About 8 kg of switchgear needs an upright, earthed carrier in a machine cabinet that is rolled about; 30 a year. It stands between the floor and a frame rail 741 mm above, both painted. M6 screws hold it at both, 20 mm in front of its back and 200 mm to each side of its middle. From the middle of its lower edge, it takes a 520 mm equipment rail at height 531, a 300 mm rail at height 281, 110 mm to the left, and three 520 mm wiring ducts at 161, 398 and 666, all on M4 screws. A circuit board sits on six M3 pillars round a point 160 mm to the right, at height 281. Everything is fitted from the front.

All fixings come from the front, so the threads must be part of the sheet. I cut the plate by laser from 2 mm galvanised steel. It conducts and needs no paint, but the floor and the rail are painted, so the screws there are no sure earth. With them alone, a loose wire could make the plate live. So a 6 mm hole in the middle of its width, 60 mm above its lower edge, takes a self-clinching M6 stud, whose thread stands forward. I have asked the wiring's designer for a 16 mm² green-yellow wire from this to the cabinet's earth.

Seventeen 5.4 mm and six 4.2 mm holes take self-clinching M4 and M3 nuts, which are pressed in from behind. Nobody has to reach the back once the plate stands in the cabinet.

Top and bottom are folded forward into 40 mm flanges. These stiffen the sheet across its width and carry the M6 holes, two in each, for floor and rail. The plate is 738 mm high, 3 mm less than the gap, and 540 mm wide, which leaves 10 mm beside the long rail and the ducts. A welded frame can be 2 mm out and a folded sheet 0.5 mm, so a plate of the full 741 mm might not go in. At both upper screws, washers fill what is left between flange and rail, 0.5 to 5.5 mm. I have asked the frame's designer for M6 x 16 screws there, which reach through the thickest pack and its nut.

CAD program (CadQuery, mm):

```python
"""Mounting plate. A channel that stands on one flange, from the middle of its lower back edge."""

import cadquery as cq

CLEAR = {3: 3.4, 4: 4.5, 5: 5.5, 6: 6.6, 8: 9, 10: 11, 20: 20.5}
CLINCH = {3: 4.2, 4: 5.4}
WALL = 2
UNDERSIDE = 128
BASE_T = 6
FLOOR = UNDERSIDE + BASE_T
TUBE = 40
BEAM_Z = 855
RAIL_Z = BEAM_Z + TUBE
PLAY = 3  # under the rail, packed with washers
BOARD_W = 540
BOARD_BOLTS = (-200, 200)
DIN_RAILS = ((0, 665, 520), (-110, 415, 300))  # middle, height and length
DIN_HOLES = {520: range(-250, 251, 125), 300: range(-140, 141, 140)}
TRUNK_Z = (800, 532, 295)
TRUNK_SCREWS = (-235, 0, 235)
PCB_AT = (160, 415)
PCB_HOLES = [(x, y) for x in (-94, 0, 94) for y in (-39, 39)]
EARTH_AT, EARTH_HOLE = (0, 60), 6  # self-clinching stud M6; height from the lower edge


def holes(plane, points, d, depth):
    return cq.Workplane(plane).pushPoints(points).circle(d / 2).extrude(depth)


DIN_SCREWS = [(middle + x, z) for middle, z, length in DIN_RAILS for x in DIN_HOLES[length]]
TRUNK_FIXINGS = [(x, z) for z in TRUNK_Z for x in TRUNK_SCREWS]

high = RAIL_Z - TUBE / 2 - FLOOR - PLAY
inside = (
    cq.Workplane("XY")
    .box(TUBE, BOARD_W, high - 2 * WALL, centered=(False, True, False))
    .edges("|Y and <X")
    .fillet(WALL)
    .translate((WALL, 0, WALL))
)
plate = (
    cq.Workplane("XY")
    .box(TUBE, BOARD_W, high, centered=(False, True, False))
    .edges("|Y and <X")
    .fillet(2 * WALL)
    .cut(inside)
    .cut(holes("XY", [(TUBE / 2, y) for y in BOARD_BOLTS], CLEAR[6], high))
    .cut(holes("YZ", [(y, z - FLOOR) for y, z in DIN_SCREWS + TRUNK_FIXINGS], CLINCH[4], WALL))
    .cut(holes("YZ", [(PCB_AT[0] + y, PCB_AT[1] + z - FLOOR) for y, z in PCB_HOLES], CLINCH[3], WALL))
    .cut(holes("YZ", [EARTH_AT], EARTH_HOLE, WALL))
)

result = plate
```
